A quadcopter's battery plug must stay put under the tail of its top plate while the battery is pushed on and pulled off from behind. Design what holds it.

Datum: middle of the plate's rear edge, on its underside; x right, y forward, z up, in mm.

- Plate: 3 thick, 18.8 wide at the edge.
- Four M2 by 10 screws come down through it at (±9.8, 9) and (±9.8, 15).
- Plug housing: 15.6 wide, 8 high, 16 long, directly under the plate, its mouth at y −1.7. Both broad faces have a recess 9 wide, 4.5 long and 0.6 deep, centred at y 10.3. Wires leave forward.
- 40 N push or pull along y, none of it to reach the wires.
- Propellers of 63.5 radius turn about (±73.2, −13.2).
- Outdoors; 500 a year.

A channel 15.8 mm wide and 8.1 mm deep takes the housing with 0.1 mm of play, and the plate closes it from above. What stops the plug sliding is a key on the channel's floor, 8.6 by 4.3 mm and 0.55 mm high, which sits in the grip recess. With the housing riding high, 40 N bears on about 7 by 0.45 mm, or 13 MPa.

Two lugs rise behind the plate's edge with a 0.2 mm gap, as a backstop should the plate's screw holes wear under repeated pushes.

The screws leave only 0.9 mm of wall between thread and channel. That, and the small key, call for metal: aluminium 6061-T6, milled and anodised. Round bosses of 2.2 mm radius surround the screws, and the whole piece stays 1.3 mm outside the propeller circles. The floor is 1.2 mm thick, and bevels underneath take off metal that carries little.

CAD program (CadQuery, mm):

```python
"""Plug bracket."""

from math import asin, atan2, cos, degrees, radians, sin, sqrt
import cadquery as cq

M2 = 2
TOP_T = 3
EAR_BLEND_R = 6
TOP_TAIL_HALF = 9.4
TOP_TAIL_Y = -60
XT60_W = 15.6
XT60_H = 8
GRIP_W = 9
GRIP_L = 4.5
GRIP_Y = 12
PLUG_MOUTH_Y = -61.7
BRACKET_SCREW_X, BRACKET_SCREW_YS = 9.8, (9, 15)
BOSS_R, BOSS_GROOVE_R, BRACKET_TAPER = 2.2, 1.6, 15
LUG_L, LUG_PLAY = 1.7, 0.2
PLUG_PLAY = 0.1
BRACKET_FLOOR, BRACKET_FLAT_HALF = 1.2, 8.2
KEY_H, KEY_R = 0.55, 0.8  # holds the plug by its grip recess
CHANNEL_W, CHANNEL_H = XT60_W + 2 * PLUG_PLAY, XT60_H + PLUG_PLAY
BRACKET_H = CHANNEL_H + BRACKET_FLOOR
KEY_W, KEY_L = GRIP_W - 4 * PLUG_PLAY, GRIP_L - 2 * PLUG_PLAY
KEY_Y = PLUG_MOUTH_Y + GRIP_Y - TOP_TAIL_Y
SIDES = (-1, 1)
BRACKET_HOLES = [(side * BRACKET_SCREW_X, y) for y in BRACKET_SCREW_YS for side in SIDES]


def heading(angle):
    return cq.Vector(cos(radians(angle)), sin(radians(angle)))


def bracket_plan():
    """The plug bracket seen from above: two screw bosses a side, and flanks that follow the top plate's tail."""
    rear_boss, front_boss = (cq.Vector(BRACKET_SCREW_X, y) for y in BRACKET_SCREW_YS)
    pitch = front_boss.y - rear_boss.y
    groove = (rear_boss + front_boss) * 0.5 + cq.Vector(sqrt((BOSS_R + BOSS_GROOVE_R) ** 2 - pitch ** 2 / 4), 0)
    groove_angle = degrees(asin(pitch / 2 / (BOSS_R + BOSS_GROOVE_R)))
    # The flank aims at the boss point at -BRACKET_TAPER, and first meets the boss a little before it
    flank = rear_boss + heading(-BRACKET_TAPER) * BOSS_R - cq.Vector(TOP_TAIL_HALF, 0)
    flank_angle = degrees(atan2(flank.y, flank.x))
    flank_end = rear_boss + heading(2 * (flank_angle - 90) + BRACKET_TAPER) * BOSS_R
    return (
        cq.Workplane("XY", origin=(0, 0, -BRACKET_H))
        .moveTo(0, -LUG_L)
        .lineTo(TOP_TAIL_HALF, -LUG_L)
        .lineTo(TOP_TAIL_HALF, 0)
        .lineTo(flank_end.x, flank_end.y)
        .threePointArc(rear_boss + heading(0) * BOSS_R, rear_boss + heading(groove_angle) * BOSS_R)
        .threePointArc(groove - heading(0) * BOSS_GROOVE_R, front_boss + heading(-groove_angle) * BOSS_R)
        .threePointArc(front_boss + heading(0) * BOSS_R, front_boss + heading(90) * BOSS_R)
        .lineTo(0, front_boss.y + BOSS_R)
        .close()
    )


reach = 2 * BRACKET_SCREW_YS[1]
bracket = (
    bracket_plan()
    .extrude(BRACKET_H + TOP_T)
    .edges(cq.selectors.NearestToPointSelector((TOP_TAIL_HALF, 0, (TOP_T - BRACKET_H) / 2)))
    .fillet(EAR_BLEND_R)
    .mirror("YZ", union=True)
)

# Seat for the top plate; two lugs stay behind its edge
seat = cq.Workplane("XY", origin=(0, -LUG_PLAY, 0)).box(reach, reach, TOP_T, centered=(True, False, False))
bracket = bracket.cut(seat)

# Channel for the XT60 housing, and the bevels underneath
channel = cq.Workplane("XY", origin=(0, 0, -CHANNEL_H)).box(
    CHANNEL_W, 2 * reach, CHANNEL_H + TOP_T, centered=(True, True, False)
)
bevel = (
    cq.Workplane("XZ")
    .moveTo(BRACKET_FLAT_HALF, -BRACKET_H)
    .lineTo(BRACKET_FLAT_HALF + BRACKET_H, -BRACKET_H)
    .lineTo(BRACKET_FLAT_HALF + BRACKET_H, 0)
    .close()
    .extrude(reach, both=True)
)
bracket = bracket.cut(channel).cut(bevel).cut(bevel.mirror("YZ"))

key = (
    cq.Workplane("XY", origin=(0, KEY_Y, -CHANNEL_H))
    .box(KEY_W, KEY_L, KEY_H, centered=(True, True, False))
    .edges("|Z")
    .fillet(KEY_R)
)
bracket = bracket.union(key)

holes = cq.Workplane("XY").pushPoints(BRACKET_HOLES).circle(M2 / 2).extrude(reach, both=True)
result = bracket.cut(holes)
```
